The power supplies of a charging cart sit behind a removable side cover, which also carries the push handle. Please design the cover.

Its opening is 341 mm wide and 1,051 mm high. Positions are from the opening's lower front corner, rearward then up. The cover rests on lands 17 mm wide along both sides, 8.2 mm below the surrounding faces; nothing but the handle may stand out past those faces. M4 threads in the lands are 10 and 331 across, at 30, 366, 702, 991 and 1,038 up.

The handle's M8 bolts are at (27.5, 1,015) and (313.5, 1,015). It is loaded with 250 N, and a 3 mm plate behind the cover spreads this.

Three 92 mm fans with holes 82.5 mm square blow out at (263, 149), (263, 411) and (263, 673). A fourth supply, 935 up, needs air without a fan. An earth lead connects at (183, 241). Children mustn't reach inside. Volume: 1,000 a year.

The cover needs many small openings, which suits a turret punch. It is 1.2 mm DC01, 338 x 1,048 mm, so it drops into the opening with 1 to 2 mm all round. It is powder coated.

Each fan blows through a grille of 81 square holes, 5 mm wide at 8.5 mm pitch. That gives 2,025 mm² of opening, and no finger fits. Four 4 mm holes round each grille take pressed-in studs for the fan; one more takes the earth stud. Powder coat insulates and clogs threads, so all 13 studs are masked before coating, and with them a 12 mm circle round the earth stud on the inner face: there the earth lead's lug lies on bare steel.

Twelve louvres, 86 mm long, serve the top supply. They open downward, so drips run past, and stand 5 mm out. The cover's face lies 7 mm deep, so they stay below the surrounding faces.

Lips 12 mm deep stiffen the top and bottom edges. They are 303 mm wide, to pass between the lands. The ten screw holes are 5.5 mm, which allows for small errors in the welded body. Two 8.5 mm holes pass the handle bolts.

CAD program (FreeCAD, mm):

```python
"""Service cover.

x runs inward from its outer face, y rearward from the cart's front, z up from the ground.
The opening's lower front corner is at y = 17, z = 178.
"""

import math

import FreeCAD as App
import Part
from FreeCAD import Vector

T, BEND_R = 1.2, 1.2
NOTCH = 4  # corner relief, past the bend
STUD_D = 4
M4_LOOSE = 5.5  # where bends or welds lie between the holes
DEPTH = 375
HEIGHT = 1245
CASTER_H = 151
BASE_H = 27
TOP_H = 16
FLOOR = CASTER_H + BASE_H
TIERS, TIER = 4, 262
COVER_EDGE = 17
COVER_LAND = 34
COVER_LIP = 12
COVER_Z = (FLOOR + 1, HEIGHT - TOP_H - 2)
COVER_SCREW_Y = (27, DEPTH - 27)
COVER_SCREW_Z = (208, 544, 880, 1169, 1216)
LOUVRE_L, LOUVRE_W, LOUVRE_H, LOUVRE_PITCH, LOUVRE_COUNT, LOUVRE_Z = 86, 12, 5, (103, 29.5), (3, 4), 1122
GRILLE_HOLE, GRILLE_PITCH, GRILLE_COUNT, GRILLE_Y = 5, 8.5, 9, 280
SUPPLY_Z = [327 + TIER * k for k in range(TIERS)]  # the lower three have a grille and a fan before them
FAN_HOLES = 82.5
HANDLE_Z = 1193
HANDLE_SPAN = 286
HANDLE_BOLT = 8.5
EARTH_Z = 419
COVER_EARTH_Y = 200


def grid(pitch, count=(2, 2), at=(0, 0)):
    """The points of a rectangular pattern about its middle."""
    return [
        (at[0] + (i - (count[0] - 1) / 2) * pitch[0], at[1] + (j - (count[1] - 1) / 2) * pitch[1])
        for i in range(count[0])
        for j in range(count[1])
    ]


LOUVRES = grid(LOUVRE_PITCH, LOUVRE_COUNT, (DEPTH / 2, LOUVRE_Z))
GRILLES = [(GRILLE_Y, z) for z in SUPPLY_Z[:3]]
FAN_STUDS = [p for at in GRILLES for p in grid((FAN_HOLES, FAN_HOLES), at=at)]
HANDLE_BOLTS = grid((HANDLE_SPAN, 0), (2, 1), (DEPTH / 2, HANDLE_Z))


def prism(points, direction):
    """A polygon extruded along a vector."""
    return Part.Face(Part.makePolygon(points + points[:1])).extrude(direction)


def make_hood():
    """One louvre, open below."""
    l, w = LOUVRE_L / 2, LOUVRE_W / 2
    wedge = prism(
        [Vector(0, -LOUVRE_L, -w), Vector(0, -LOUVRE_L, w), Vector(-LOUVRE_H, -LOUVRE_L, -w)],
        Vector(0, 2 * LOUVRE_L, 0),
    )
    return prism(
        [Vector(0, -l, -w), Vector(0, l, -w), Vector(-LOUVRE_H, l - LOUVRE_H, -w), Vector(-LOUVRE_H, LOUVRE_H - l, -w)],
        Vector(0, 0, LOUVRE_W),
    ).common(wedge)


def round_holes(diameter, points):
    """Cutters through the panel at the given (y, z) points."""
    return [Part.makeCylinder(diameter / 2, T, Vector(0, y, z), Vector(1, 0, 0)) for y, z in points]


low, high = COVER_Z
middle = (low + high) / 2

# masked before powder coating: all 13 studs, and a 12 mm circle round the earth stud on the inner face

width = DEPTH - 2 * COVER_EDGE - 3
panel = Part.makeBox(T, width, high - low - 2 * NOTCH, Vector(0, (DEPTH - width) / 2, low + NOTCH))

holes = round_holes(M4_LOOSE, [(y, z) for y in COVER_SCREW_Y for z in COVER_SCREW_Z])
holes += round_holes(HANDLE_BOLT, HANDLE_BOLTS)
holes += round_holes(STUD_D, FAN_STUDS + [(COVER_EARTH_Y, EARTH_Z)])
holes += [
    Part.makeBox(T, GRILLE_HOLE, GRILLE_HOLE, Vector(0, y - GRILLE_HOLE / 2, z - GRILLE_HOLE / 2))
    for at in GRILLES
    for y, z in grid((GRILLE_PITCH,) * 2, (GRILLE_COUNT,) * 2, at)
]


def lip_point(x, z):
    """A point of the lower lip's profile, z up from its underside."""
    return Vector(x, COVER_LAND + 2, low + z)


# the lower lip with its bend; the upper one mirrors it
bend = T + BEND_R  # outer radius, and the bend's centre in x and z
outer_mid = bend - bend * math.sqrt(0.5)
inner_mid = bend - BEND_R * math.sqrt(0.5)
profile = [
    Part.LineSegment(lip_point(COVER_LIP, 0), lip_point(bend, 0)),
    Part.Arc(lip_point(bend, 0), lip_point(outer_mid, outer_mid), lip_point(0, bend)),
    Part.LineSegment(lip_point(0, bend), lip_point(0, NOTCH)),
    Part.LineSegment(lip_point(0, NOTCH), lip_point(T, NOTCH)),
    Part.LineSegment(lip_point(T, NOTCH), lip_point(T, bend)),
    Part.Arc(lip_point(T, bend), lip_point(inner_mid, inner_mid), lip_point(bend, T)),
    Part.LineSegment(lip_point(bend, T), lip_point(COVER_LIP, T)),
    Part.LineSegment(lip_point(COVER_LIP, T), lip_point(COVER_LIP, 0)),
]
lip = Part.Face(Part.Wire([c.toShape() for c in profile])).extrude(Vector(0, DEPTH - 2 * COVER_LAND - 4, 0))
upper_lip = lip.mirror(Vector(0, 0, middle), Vector(0, 0, 1))

hood = make_hood()
hoods = [hood.translated(Vector(0, y, z)) for y, z in LOUVRES]

body = panel.multiFuse([lip, upper_lip] + hoods).removeSplitter()
result = body.cut(holes + [h.translated(Vector(T, 0, 0)) for h in hoods])
Part.show(result)
```
